The drone's pilot reads a status lamp from behind, and the service bench plugs a USB cable in at the same spot. We need the enclosure for both, hung under the rear of the frame's lower plate.

Work from the midpoint between two M3 nuts in the plate, 84.6 mm apart across the aircraft. A six-core lead, 2 mm thick, arrives from the front along the plate's underside, 20 mm to port. Inside goes a board of 30 × 26 × 1.6 mm, upright, with its lamps facing the rear. A micro USB B socket sits at the middle of its lower edge, its centre 1.6 mm off the lamp side. The lens has a front 17.4 mm square and a flange 22 mm square behind it, each 1.2 mm thick.

It lives outdoors in sun and dust, and carries only its own weight and, on the bench, the push of the USB plug, up to 35 N.

Sun decides the material: ASA keeps its strength and colour outdoors, and moulds well at 1.8 mm walls. The shape is a cup open at the top, which the frame plate closes. It is 26 mm from front to back and 33 mm deep, enough for the 26 mm board to stand upright, and narrows from 70 mm at the plate to 42 mm at the floor.

Two ribs on the front wall hold the board 1.5 mm off it, clear of solder joints. That puts the USB socket over a 12 × 9 mm opening in the floor, large enough for a plug's moulded grip. Epoxy holds the board to the ribs and takes the plug's push: 35 N on 75 mm² is 0.5 MPa, a light load for it. The rear wall has an 18 mm square window for the lens, which goes in from inside and is glued by its flange; a slide in the mould forms it.

A 6 mm notch in the front rim lets the lead in under the plate. Ears 2.5 mm thick reach out to the two nuts. Everything else draws straight out of the mould.

Dust has two ways in: the floor opening, and the notch, which leaves 4 mm of its width open beside the lead. An EPDM rubber plug, 12 × 9 mm with a 15 × 12 mm flange outside, closes the opening and is drawn out for the cable. A lip 0.6 mm thick at each of its short ends snaps over the floor inside, and clears the board, whose lower edge stands 1.2 mm above the floor. Silicone sealant fills the notch round the lead once the housing is screwed on. It is an alkoxy grade, which gives off no acid to corrode the board.

The part in CadQuery (millimetres):

```python
"""Lamp housing. The origin is on the plate's underside, 10 mm in front of the midpoint between the nuts; x points to port, y to the rear and z up."""

import math
import cadquery as cq

M3_CLEAR = 3.4
LAMP_DEPTH = 26
LAMP_H = 33
LAMP_TOP = 70
LAMP_BOTTOM = 42
LAMP_WALL = 1.8
LAMP_EAR = 2.5
LAMP_SCREWS, LAMP_LENS, LAMP_LENS_Z, LAMP_BOARD, LAMP_RIB = [(42.3, 10), (-42.3, 10)], 18, -17, (30, 26), 1.5
DOWN = (0, 0, -1)
EAST = (1, 0, 0)
SIDES = (1, -1)


def tan(degrees):
    return math.tan(math.radians(degrees))


def level(z):
    return cq.Workplane("XY", origin=(0, 0, z))


def underside(z):
    """A workplane at that height that faces down; its y is the piece's -y."""
    return cq.Workplane(cq.Plane((0, 0, z), EAST, DOWN))


def lamp_body(inset):
    def section(z):
        width = LAMP_TOP - (LAMP_TOP - LAMP_BOTTOM) * z / LAMP_H - 2.2 * inset
        depth = LAMP_DEPTH - 2 * z * tan(1) - 2 * inset
        outline = cq.Sketch().rect(width, depth).vertices().fillet(3 - inset)
        return outline.moved(cq.Location(cq.Vector(0, 0, -z)))

    return cq.Workplane("XY").placeSketch(section(0), section(LAMP_H - inset)).loft()


def lamp_notch():
    return underside(0).center(20, LAMP_DEPTH / 2 - 1).rect(6, 6).extrude(6, taper=2)


housing = lamp_body(0)
for x, y in LAMP_SCREWS:
    a, b = (x * 0.75, 4 - y), (x, -y)
    ear = (
        underside(0)
        .center((a[0] + b[0]) / 2, (a[1] + b[1]) / 2)
        .slot2D(math.dist(a, b) + 7.5, 7.5, math.degrees(math.atan2(b[1] - a[1], b[0] - a[0])))
        .extrude(LAMP_EAR, taper=2)
    )
    housing = housing.union(ear)
housing = housing.cut(lamp_body(LAMP_WALL))

floor = LAMP_WALL - LAMP_H
seat = LAMP_WALL + LAMP_RIB - LAMP_DEPTH / 2 - floor * tan(1)  # two ribs carry the board
ribs = level(floor).pushPoints([(s * 12, seat - 1.4) for s in SIDES]).rect(2, 2.8).extrude(LAMP_BOARD[1], taper=1)
housing = housing.union(ribs)

screw_holes = level(0).pushPoints(LAMP_SCREWS).circle(M3_CLEAR / 2).extrude(-LAMP_EAR)
lens = cq.Workplane("XZ").center(0, LAMP_LENS_Z).rect(LAMP_LENS, LAMP_LENS).extrude(-LAMP_DEPTH).edges("|Y").fillet(2)
usb = level(-LAMP_H).center(0, -5.9).rect(12, 9).extrude(LAMP_WALL).edges("|Z").fillet(1.5)  # way for a micro USB B plug; a rubber plug closes it
housing = housing.cut(screw_holes).cut(lens).cut(usb)
housing = housing.cut(lamp_notch())  # filled with sealant round the lead

result = housing
```
